This part passes the lift screw's force into the carriage that carries a patient. The carriage has an upright steel plate with two steel cheeks standing forward from it, 69 mm apart inside. Your part goes in that corner.

The screw's axis is 20 mm ahead of the plate, midway between the cheeks. Its bronze nut has a 27.5 mm body and a flange 58 × 34 mm with two M6 threads, 22 mm to each side of the axis. The nut's flange sits below your part and pushes up on it. A sheet shield begins 53 mm ahead of the plate.

Rated load is 3,000 N, upward from the nut. The nut must be able to find its own line on the screw at assembly. Sixty a year.

With the flange underneath, the patient's weight presses the shelf onto the nut and the two screws only keep it in place. The shelf is a flat S235 plate, 69 × 46 × 8 mm, welded to the back plate and both cheeks. It ends 7 mm short of the shield.

The weakest section is beside the 28 mm nut hole, where 18 mm of plate is left. Counted as a strip that merely rests on the cheeks, it sees 30 N m at 3,000 N: 30,000 / (18 × 8² / 6) = 156 MPa, below the 235 MPa yield. The welds at back and sides lower that.

The outline and nut hole are cut by laser. The two screw holes are drilled in a jig, at 7 mm for M6, so the nut can shift the quarter of a millimetre that its own hole leaves all round, and line up with the screw before it is tightened.

The model, in CadQuery:

```python
"""Nut shelf."""

import cadquery as cq

COLUMN_T = 3
SCREW_Z = 61
GUIDE_20_BLOCK_H = 30
CARRIAGE_T = 8
CARRIAGE_Z = COLUMN_T + GUIDE_20_BLOCK_H
CHEEK_X = 34.5
NUT_SHELF_DEPTH = 46
NUT_SCREW_X = 22

NUT_Y = SCREW_Z - CARRIAGE_Z - CARRIAGE_T

result = (
    cq.Workplane("XY")
    .box(2 * CHEEK_X, NUT_SHELF_DEPTH, CARRIAGE_T, centered=(True, False, False))
    .edges("|Z").edges(">Y").fillet(3)
    .faces(">Z").workplane(origin=(0, NUT_Y, CARRIAGE_T))
    .hole(28)
    .pushPoints([(-NUT_SCREW_X, 0), (NUT_SCREW_X, 0)])
    .hole(7)
)
```
